Please design the small pinion of the servo's most highly stressed mesh. Take z = 0 at the top of the fixed post it stands on; a bronze thrust face sits above it at z = 4.8 mm. It turns on a fixed, hardened 1.5 mm pin, greased, at up to 1,740 rpm.

It is driven by a steel wheel with a drum, whose flat roof lies between z = 0.15 and 1.35 mm. That roof can be bored to suit, and the two must never slip. It drives a 40-tooth wheel, module 0.3, 20 degrees, profile shift -0.5, at 7.5 mm centres, reduction 4:1, with teeth from z = 2.85 to 4.65 mm.

Torque is 0.19 N m when the servo stalls, which happens now and then and briefly. We make 1,500 a year, and free play here is felt at the arm.

Four to one against 40 teeth means 10 teeth, on a 3 mm pitch circle. The tooth force is 0.19 / 0.0015 = 127 N. Over 1.8 mm of face that presses the flanks to about 2,570 MPa, so the steel is 16MnCr5, hobbed and case-hardened.

A profile shift of +0.5 matches the wheel's -0.5 and keeps the 7.5 mm centres. It also lifts the root circle to 2.55 mm, which leaves 0.52 mm of steel round the 1.515 mm bore. Unshifted teeth would leave 0.37 mm.

For the joint, the teeth are ground down at one end to a 3.318 mm stub, pressed into a 3.3 mm bore in the drum's roof. The full teeth, 3.8 mm across, form the shoulder that sets the depth. Pressing closes the bore under the stub by some thousandths of a millimetre, enough to take up its play on the pin, so it is lapped to 1.515 mm afterwards.

The pinion is 4.7 mm long, 0.1 mm less than the space. Both ends are coned by 0.1 mm, so it runs on its hub and not on its teeth. Tooth thickness is cut only 0.008 mm under size to limit free play.

CAD program (CadQuery, mm):

```python
"""Stepped pinion. z = 0 is its lower end, 0.05 mm above the top of the post when the end play is shared equally."""

from math import acos, cos, degrees, pi, radians, sin, tan
import cadquery as cq

# Third pinion
MODULE, TEETH, SHIFT, TIP_D, BACKLASH, ANGLE = 0.3, 10, 0.5, 3.8, 0.008, 20
END_PLAY = 0.05
PIN_BORE_D = 1.515
TOOTH_CHAMFER, THRUST_CONE, BORE_CHAMFER = 0.1, 0.1, 0.1
STEPPED_SEAT_D = 3.3
SMALL_TIGHT = 0.018
DRUM_TOP_Z = 26.6
DRUM_ROOF_T = 1.2
UPPER_TOP_Z = 29.9
POST_TOP_Z = DRUM_TOP_Z - DRUM_ROOF_T - THRUST_CONE - END_PLAY
STEPPED_TOP_Z = UPPER_TOP_Z + THRUST_CONE

ROOT_D = MODULE * (TEETH - 2.5 + 2 * SHIFT)
BASE_R = MODULE * TEETH / 2 * cos(radians(ANGLE))


def polar(radius, angle):
    return radius * cos(radians(angle)), radius * sin(radians(angle))


def half_gap(r):
    """Half the angle between two involute teeth at radius r, in degrees."""
    angle, involute = radians(ANGLE), lambda a: tan(a) - a
    half_tooth = (pi / 2 + 2 * SHIFT * tan(angle) - BACKLASH / MODULE) / TEETH
    return 180 / TEETH - degrees(half_tooth + involute(angle) - involute(acos(min(BASE_R / r, 1))))


def flank(r, side):
    return polar(r, side * half_gap(r))


def tooth_gaps(length):
    """The gaps of a spur gear; a tooth points along +x."""
    root, foot, tip = ROOT_D / 2, BASE_R, TIP_D / 2 + 0.01
    gap = (
        cq.Workplane("XY")
        .moveTo(*flank(root, 1))
        .lineTo(*flank(foot, 1))
        .threePointArc(flank((foot + tip) / 2, 1), flank(tip, 1))
        .lineTo(tip + MODULE, 0)
        .lineTo(*flank(tip, -1))
        .threePointArc(flank((foot + tip) / 2, -1), flank(foot, -1))
        .lineTo(*flank(root, -1))
        .close()
        .extrude(length)
    )
    return cq.Workplane("XY").polarArray(0, 180 / TEETH, 360, TEETH).eachpoint(gap.val())


def pinion_blank(length, stub_d, stub_l):
    """Outside of a pinion from z = 0 up. Its ends are coned, so that it bears on its hub and not on its teeth; the stub goes into the wheel."""
    hub, top = ROOT_D - 0.1, length - THRUST_CONE
    return [
        (hub, 0),
        (stub_d - 2 * TOOTH_CHAMFER, THRUST_CONE),
        (stub_d, THRUST_CONE + TOOTH_CHAMFER),
        (stub_d, stub_l),
        (TIP_D, stub_l),
        (TIP_D, top),
        (hub, length),
    ]


length, mouth = STEPPED_TOP_Z - POST_TOP_Z - END_PLAY, PIN_BORE_D + 2 * BORE_CHAMFER
blank = pinion_blank(length, STEPPED_SEAT_D + SMALL_TIGHT, THRUST_CONE + DRUM_ROOF_T)

# Half the section of the turned piece, from (diameter, z) points.
section = [(PIN_BORE_D, BORE_CHAMFER), (mouth, 0), *blank, (mouth, length), (PIN_BORE_D, length - BORE_CHAMFER)]

result = (
    cq.Workplane("XZ")
    .polyline([(d / 2, z) for d, z in section])
    .close()
    .revolve(360, (0, 0, 0), (0, 1, 0))
    .cut(tooth_gaps(length))
)
```
